- Job: ends the vibrating length of a lute's three strings at the top and spaces them.
- Datum: the playing face, and the part's edge toward the bridge.
- Strings of 0.85, 0.6 and 0.45 mm lie at x −9.5, 0 and 9.5 mm and pull up to 50 N each. Past the nut they fall toward the pegs at 13, 16 and 24 degrees.
- The bridge carries them 7.85 mm above the face, 795 mm away.
- A buzz block under the thick string has its crest 0.55 mm above the face, 9 mm toward the bridge. The open string must pass about 0.03 mm over it.
- The wood is 44 mm wide here, and the head begins 4 mm behind the datum edge.
- 300 a year.

The buzz fixes the thick string's height. To pass 0.58 mm above the face at the block, on its way up to 7.85 mm at the bridge, its underside must leave the nut at 0.5 mm. The nut stands 2 mm proud, so that notch is 1.5 mm deep. The other two are 0.3 mm.

The string must leave close to the edge toward the bridge, or the length is uncertain. Each notch floor therefore falls away toward the pegs on a 7 mm radius. The steepest string leaves it after 7 × sin 24° = 2.8 mm, inside the nut's 4 mm width, so no back edge cuts it.

It is milled from brass and polished, 33 × 4 × 6 mm, with 4 mm sunk in the neck for glue. The top edges are rounded to 1 mm.

The part in OpenSCAD (millimetres):

```openscad
// Nut. The strings leave its notches at the edge toward the bridge; the thick one lies lowest, just over the buzz block.
//
// It stands on z = 0, so the playing face is at z = 4. The edge toward the bridge is at y = -2, and the pegs lie toward +y.

$fn = 96;

NUT_L = 33;
NUT_W = 4;
NUT_R = 1.5;
NUT_EDGE = 1;
NUT_H = 6;
NOTCHES = [1.5, 0.3, 0.3];
NOTCH_R = 0.75;
FALL_R = 7;  // their floors curve away toward the pegs
NUT_PITCH = 9.5;

module corner_post() {
    rotate_extrude()
        polygon(concat(
            [[0, 0], [NUT_R, 0]],
            [for (a = [0 : 360 / $fn : 90])
                [NUT_R - NUT_EDGE + NUT_EDGE * cos(a), NUT_H - NUT_EDGE + NUT_EDGE * sin(a)]],
            [[0, NUT_H]]
        ));
}

module body() {
    hull()
        for (x = [-1, 1], y = [-1, 1])
            translate([x * (NUT_L / 2 - NUT_R), y * (NUT_W / 2 - NUT_R), 0])
                corner_post();
}

module notch() {
    rotate([0, 90, 0])
        rotate_extrude()
            hull()
                for (r = [FALL_R + NOTCH_R, FALL_R + NUT_W - NOTCH_R])
                    translate([r, 0])
                        circle(r = NOTCH_R);
}

difference() {
    body();
    for (n = [0 : len(NOTCHES) - 1])
        translate([(n - 1) * NUT_PITCH, -NUT_W / 2, NUT_H - NOTCHES[n] - FALL_R])
            notch();
}
```
